Customers watch their ice cream being made through this pane, which sits behind a steel door skin. Expect kicks, daily wiping, and a hall between 10 and 40 °C. A UV-C lamp burns inside the cabinet.

Datum: the machine's centre line (x) and the hatch sill (z), in mm, seen from the front.
- The skin's openings reach from x = -220 to 130 and z = -355 to 235. Below, their left edge slants from (-158, -64) to (102, -355).
- A foam tape, 9 wide and 1 thick, seals round the pane's edge.
- M4 studs stand at (-150, 224), (-208, -64), (-50, -226), (124, -356), (124, -176), (124, 4) and (100, 224).
- Keep clear of the hatch's guard, left of x = -239, of a sensor bracket at x = -236 to -218, z = 176 to 196, and of the screen's frame above z = 276.

1,200 a year.

Kicks rule out glass and make acrylic a risk, so the pane is 4 mm polycarbonate. It also stops UV-C, but by absorbing it: the face toward the lamp yellows and turns brittle with time, and then a kick can crack it. So the hard coat must be a UV-resistant one on both faces, and the pane must be changed once it yellows or crazes. The sheet is hard-coated against wiping and tinted, and it is routed to shape.

The outline follows the openings with room for the tape. It runs from x = -234 to 146 and from z = -381 to 252. That leaves 5 mm to the hatch guard and 24 mm to the screen's frame. The upper left corner is cut aslant to pass the sensor bracket, and the long slant below follows the cone's edge. Corners are R10 and R12, so no sharp corner starts a crack.

Polycarbonate grows more than steel: about 53 x 10⁻⁶ x 633 mm x 30 K = 1 mm over its height. The seven holes are therefore 6 mm for M4 studs, with 1 mm of play all round, and large washers can cover them.

The model, in CadQuery:

```python
"""Window, drawn flat: Y is the height above the hatch sill, and Z runs from the pane's back toward the customer.
Corners and studs are listed by their height above the floor."""

import cadquery as cq

HATCH_SILL = 716
PANE, PANE_T = [(-170, 968, 10), (-234, 850, 10), (-234, 640, 10), (85, 335, 12), (146, 335, 12), (146, 968, 12)], 4
PANE_STUDS = [(-150, 940), (-208, 652), (-50, 490), (124, 360), (124, 540), (124, 720), (100, 940)]
PANE_HOLE = 6


def plate(corners, thickness):
    """A plate through corners (x, y, radius)."""
    body = cq.Workplane("XY").polyline([c[:2] for c in corners]).close().extrude(thickness)
    for x, y, radius in corners:
        corner = cq.selectors.NearestToPointSelector((x, y, thickness / 2))
        body = body.edges("|Z").edges(corner).fillet(radius)
    return body


def moved(corners, x, z):
    return [(c[0] - x, c[1] - z, *c[2:]) for c in corners]


window = (
    plate(moved(PANE, 0, HATCH_SILL), PANE_T)
    .faces(">Z")
    .workplane(origin=(0, 0, PANE_T))
    .pushPoints(moved(PANE_STUDS, 0, HATCH_SILL))
    .hole(PANE_HOLE)
)

result = window
```
